This is the last gear of a steering servo, and it also drives the horn outside the case. Sizes in mm; heights from the top of the post that it rests on.
- Post: 4.32 across, free from -3.6 up to 0.
- Upper bearing: bore 6.03, lower face at 5.25, 1.5 long.
- Driving pinion: 12 teeth, module 0.5, 25 degrees, shift 0.35, teeth 0.05 thinner than standard, tips 7.25 across, 9.4 away, heights -2.1 to 1.7; reduction 25:12.
- A 12.04 wheel on the pinion's axis passes at heights 1.7 to 4.95.
- Sensor shaft: 2.5 D, flat 0.65 from the axis and facing the pinion at mid-travel, up to 3.4. It must turn without slack and carry no load.
- Horn: 25-tooth, 5.9 spline, 3.5 long, tip at 11.6; 3 mm thread-forming screw.
- End stops: housing ribs beyond radius 4.8, from height 1.7 up, 1.1 beside the radius at 95 degrees each way from the side opposite the pinion.
- Load: 0.29 N m, and 17 N sideways at the tip. Greased, damp.
- 100,000 a year.

Wheel, shaft and spline are one piece, so no joint has to carry the 0.29 N m. In PA6-GF30 the 5.3 mm spline root with its 2.5 mm hole sees about 10 MPa in torsion, and moulding forms the teeth and spline without machining.

The wheel has 3.5 mm of face. A groove from below cores it to a 1.5 mm web, which keeps the wall near the thickness of the hub and rim. Above it the hub is only 6.4 mm across, so that the neighbouring wheel passes. It ends in a shoulder 0.2 mm under the bearing, which traps the gear. The journal is 5.96 mm.

The sensor's socket is deeper than its shaft, so only the post sets the height. Two small ribs crush on the flat and take up the slack. A lug 2.2 mm wide, reaching to 5.5 mm, meets the stops. Three gate pockets are sunk in the hidden lower end.

CAD program (build123d, mm):

```python
"""Output gear. Height 0 is its lower end, 3.3 below the top of the post; the pinion lies toward +x.

Constants that end in _Z or _TOP are heights from the servo's base, where the top of the post is at 22.3.
"""

import math
from collections import namedtuple
from build123d import *

DRAFT = 0.55
WALL = 0.9
LEAD_IN = 0.3
JOURNAL_FIT = 0.07
GAP = 0.3
Teeth = namedtuple("Teeth", "module count shift extra addendum")
OUTPUT_WHEEL = Teeth(0.5, 25, 0.05, -0.04, 0.9)
PRESSURE_ANGLE, DEDENDUM = 25, 1.25
FIRST_FACE = 0.8
SECOND_FACE = 1.2
OUTPUT_FACE = 3.5
FIRST_Z, GEAR_TOP = 17.6, 27.35
SECOND_Z = FIRST_Z + FIRST_FACE + GAP
THIRD_Z = SECOND_Z + SECOND_FACE + GAP
GATE_POCKET_D, GATE_POCKET_DRAFT, GATE_POCKET_FILLET = 1.5, 10, 0.25
OUTPUT_GATE_SINK = 0.3
OUTPUT_GATE_R = 2.75
PIN_LEAD_IN = 0.15
BUSH_BORE = 6.03
SPLINE_TEETH, SPLINE_D, SPLINE_ROOT_D, SPLINE_LENGTH, SPLINE_TOP = 25, 5.9, 5.3, 3.5, 33.9
SPLINE_TAPER = 0.1
SPLINE_FACE_D = 4.8
SPLINE_BEVEL = 30
HORN_HOLE_D = 2.5
HORN_HOLE_DEPTH, HUB_D, JOURNAL_D = 6.5, 6.4, BUSH_BORE - JOURNAL_FIT
OUTPUT_Z, OUTPUT_WHEEL_Z, OUTPUT_WEB, OUTPUT_RIM_D = 19, THIRD_Z, 1.5, 8.7
LUG_R, LUG_WIDTH, LUG_HEIGHT = 5.5, 2.2, 2.6
POST_BORE, POST_TOP = 4.4, 22.3  # lower journal, on the post
KEY_RIB_R, KEY_RIB_PITCH, KEY_RELIEF, KEY_CRUSH = 0.25, 1.4, 0.15, 0.05  # two ribs that crush on the flat of the potentiometer's shaft
POT_SHAFT_D = 2.5
POT_FLAT = 0.65
POT_SHAFT_TOP = 25.7
UP = (Align.CENTER, Align.CENTER, Align.MIN)
DOWN = (Align.CENTER, Align.CENTER, Align.MAX)


def level(z):
    return Plane.XY.offset(z)


def polar(radius, angle):
    return radius * math.cos(angle), radius * math.sin(angle)


def tip_radius(teeth):
    return teeth.module * (teeth.count / 2 + teeth.addendum + teeth.shift)


def gear_outline(teeth, z, gap_on_x=False):
    """Involute teeth with fully rounded roots at height z. A tooth lies on +x, or a gap."""
    module, count, shift, extra, _ = teeth
    alpha, pitch = math.radians(PRESSURE_ANGLE), 2 * math.pi / count
    base, tip, root = module * count / 2 * math.cos(alpha), tip_radius(teeth), module * (count / 2 - DEDENDUM + shift)

    def roll(radius):
        return math.acos(min(base / radius, 1))

    def half_angle(radius):
        return (math.pi / 2 + 2 * shift * math.tan(alpha) + extra) / count + math.tan(alpha) - alpha - math.tan(roll(radius)) + roll(radius)

    foot = root
    for _ in range(8):  # the radius at which the root's arc runs into the flank
        gap = pitch / 2 - half_angle(foot)
        foot = (root + foot * math.sin(gap) * math.tan(math.pi / 4 - (roll(foot) + gap) / 2)) / math.cos(gap)
    radii = [foot + (tip - foot) * step / 7 for step in range(8)]
    rising = [polar(r, -half_angle(r)) for r in radii]
    falling = [polar(r, half_angle(r)) for r in reversed(radii)]
    with BuildLine() as tooth:
        Spline(*rising)
        ThreePointArc(rising[-1], (tip, 0), falling[0])
        Spline(*falling)
        ThreePointArc(falling[-1], polar(root, pitch / 2), polar(foot, pitch - half_angle(foot)))
    rim = [edge.rotate(Axis.Z, (k + 0.5 * gap_on_x) * 360 / count) for k in range(count) for edge in tooth.edges()]
    return level(z) * Face(Wire(rim))


def gate_pockets(radius, depth):
    """Three rounded pockets in a ring, for the gates in a gear's underside."""
    with BuildPart() as pockets:
        with BuildSketch():
            with PolarLocations(radius, 3):
                Circle(GATE_POCKET_D / 2)
        extrude(amount=depth, taper=GATE_POCKET_DRAFT)
        fillet(pockets.edges().group_by(Axis.Z)[-1], GATE_POCKET_FILLET)
    return pockets.part


def pot_key(z, flat):
    """A D section of the potentiometer shaft's diameter at height z, with its flat so far from the axis."""
    with BuildSketch(level(z)) as key:
        Circle(POT_SHAFT_D / 2)
        with Locations((flat, 0)):
            Rectangle(POT_SHAFT_D, POT_SHAFT_D, align=(Align.MIN, Align.CENTER), mode=Mode.SUBTRACT)
    return key.sketch


wheel_z, post_top, shoulder, top = (z - OUTPUT_Z for z in (OUTPUT_WHEEL_Z, POST_TOP, GEAR_TOP, SPLINE_TOP))
web = wheel_z + OUTPUT_FACE - OUTPUT_WEB
with BuildPart() as spline:
    step = 2 * math.pi / SPLINE_TEETH
    flanks = ((SPLINE_ROOT_D, -0.42), (SPLINE_D, -0.12), (SPLINE_D, 0.12), (SPLINE_ROOT_D, 0.42))
    for z, narrower in ((top - SPLINE_LENGTH, -SPLINE_TAPER / 2), (top, SPLINE_TAPER / 2)):
        with BuildSketch(level(z)):
            Polygon(*[polar((d - narrower) / 2, (k + share) * step) for k in range(SPLINE_TEETH) for d, share in flanks], align=None)
    loft(ruled=True)
    with Locations((0, 0, top)):
        Cone(SPLINE_FACE_D / 2 + SPLINE_LENGTH / math.tan(math.radians(SPLINE_BEVEL)), SPLINE_FACE_D / 2, SPLINE_LENGTH, align=DOWN, mode=Mode.INTERSECT)

with BuildPart() as socket:
    depth = POT_SHAFT_TOP + GAP - POST_TOP
    extrude(pot_key(post_top, POT_FLAT + KEY_RELIEF), depth)
    with Locations((POT_FLAT - KEY_CRUSH + KEY_RIB_R, 0, post_top)), GridLocations(0, KEY_RIB_PITCH, 1, 2):
        Cylinder(KEY_RIB_R, depth, align=UP, mode=Mode.SUBTRACT)
    with Locations((0, 0, post_top)):
        Cone(POT_SHAFT_D / 2 + LEAD_IN, POT_FLAT, POT_SHAFT_D / 2 + LEAD_IN - POT_FLAT, align=UP)

with BuildPart() as gear:
    # Wheel
    extrude(gear_outline(OUTPUT_WHEEL, wheel_z), OUTPUT_FACE)
    # Skirt, hub with its thrust shoulder, and journal
    with BuildSketch(Plane.XZ):
        Polygon((0, 0), (HUB_D / 2 - 0.05, 0), (HUB_D / 2, wheel_z), (HUB_D / 2 + 0.04, wheel_z + OUTPUT_FACE), (HUB_D / 2, shoulder), (JOURNAL_D / 2, shoulder),
                (JOURNAL_D / 2, top - SPLINE_LENGTH), (0, top - SPLINE_LENGTH), align=None)
    revolve(axis=Axis.Z)
    add(spline.part)
    # Groove that cores the wheel from below
    with BuildSketch(Plane.XZ) as groove:
        Polygon((HUB_D / 2, wheel_z), (OUTPUT_RIM_D / 2, wheel_z), (OUTPUT_RIM_D / 2 - 0.05, web), (HUB_D / 2 + 0.05, web), align=None)
        fillet(groove.vertices().group_by(Axis.Y)[-1], WALL / 2)
    revolve(axis=Axis.Z, mode=Mode.SUBTRACT)
    # Stop lug
    with BuildSketch(level(wheel_z + OUTPUT_FACE)):
        Rectangle(LUG_R, LUG_WIDTH, align=(Align.MAX, Align.CENTER))
    extrude(amount=LUG_HEIGHT, taper=DRAFT)
    # Bore for the post, and the keyed socket: straight and deeper than the shaft, so that only the post sets the gear's height
    Cylinder(POST_BORE / 2, post_top, align=UP, mode=Mode.SUBTRACT)
    Cone(POST_BORE / 2 + 0.2, POST_BORE / 2, LEAD_IN, align=UP, mode=Mode.SUBTRACT)
    add(socket.part, mode=Mode.SUBTRACT)
    # Gate pockets in the skirt's end
    add(gate_pockets(OUTPUT_GATE_R, OUTPUT_GATE_SINK), mode=Mode.SUBTRACT)
    # Pilot for the horn screw, with its edge broken
    with Locations((0, 0, top)):
        Cone(HORN_HOLE_D / 2 - 0.07, HORN_HOLE_D / 2, HORN_HOLE_DEPTH, align=DOWN, mode=Mode.SUBTRACT)
        Cone(HORN_HOLE_D / 2 - PIN_LEAD_IN, HORN_HOLE_D / 2 + PIN_LEAD_IN, LEAD_IN, align=DOWN, mode=Mode.SUBTRACT)

result = gear.part
```
